- On a robot's tracked flipper, a sliding frame is pushed outward to tension the track. This part holds the tensioning cam in place and clamps the frame's tongue in the flipper's arm.
- Datum: the flipper's axle; distances run along the arm's centreline.
- Arm: 42 mm wide, ends at 208 mm. Six M4 threads lie at 123, 174 and 202 mm, 16.7 mm to each side.
- Cam: a 17 mm journal at 150 mm rises 4.5 mm above the arm. Above it is a hexagon for a spanner. The journal turns in this part and pushes with up to 900 N along the arm.
- Tongue: 26 mm wide, from 162 mm outward. From 168 mm on, it stands 0.3 mm above the arm.
- An M6 locking screw passes at 188 mm.
- The tongue pries upward with up to 1,200 N.
- A sprocket turns within 106.5 mm of the axle.
- Mud and water. 160 a year.

Everything this part does happens in one plane, so a flat plate cut by laser is enough, with no machining after it. It is 4 mm thick, which leaves the cam's 4.5 mm journal just proud and its hexagon free for the spanner.

The plate starts at 116 mm, 9.5 mm clear of the sprocket, and ends with the arm at 208 mm. It is 45 mm wide. Because the tongue stands 0.3 mm proud, the outer four M4 screws and the M6 screw press the plate on the tongue before it can reach the arm.

Taken as a strip between the screw rows, 1,200 N × 33.4/4 mm bends it. Beside the M6 hole that gives 10,020/105 = 95 MPa, which suits 7075-T6. The 17.3 mm bore carries the cam at 900/(17 × 4) = 13 MPa.

CAD program (OpenSCAD, mm):

```openscad
// Tensioner lid.

$fn = 96;

clearance_4 = 4.5;
clearance_6 = 6.6;
arm_w = 42;
arm_block = 116;
arm_end = 208;
cam_x = 150;
cam_journal = 17;
lock_x = 188;
arm_lid_t = 4;
eps = 0.01;

arm_lid_screws = [
    for (x = [arm_block + 7, 174, arm_end - 6], s = [-1, 1])
        [x, s * (arm_w / 2 - 4.3)]
];

module oblong(x0, x1, y0, y1, radius) {
    translate([x0 + radius, y0 + radius])
        offset(r = radius)
            square([x1 - x0 - 2 * radius, y1 - y0 - 2 * radius]);
}

// A hole through the lid.
module drill(point, d) {
    translate([point[0], point[1], -eps])
        cylinder(d = d, h = arm_lid_t + 2 * eps);
}

difference() {
    linear_extrude(arm_lid_t)
        oblong(arm_block, arm_end, -arm_w / 2 - 1.5, arm_w / 2 + 1.5, 5);
    for (p = arm_lid_screws)
        drill(p, clearance_4);
    drill([lock_x, 0], clearance_6);
    drill([cam_x, 0], cam_journal + 0.3);
}
```
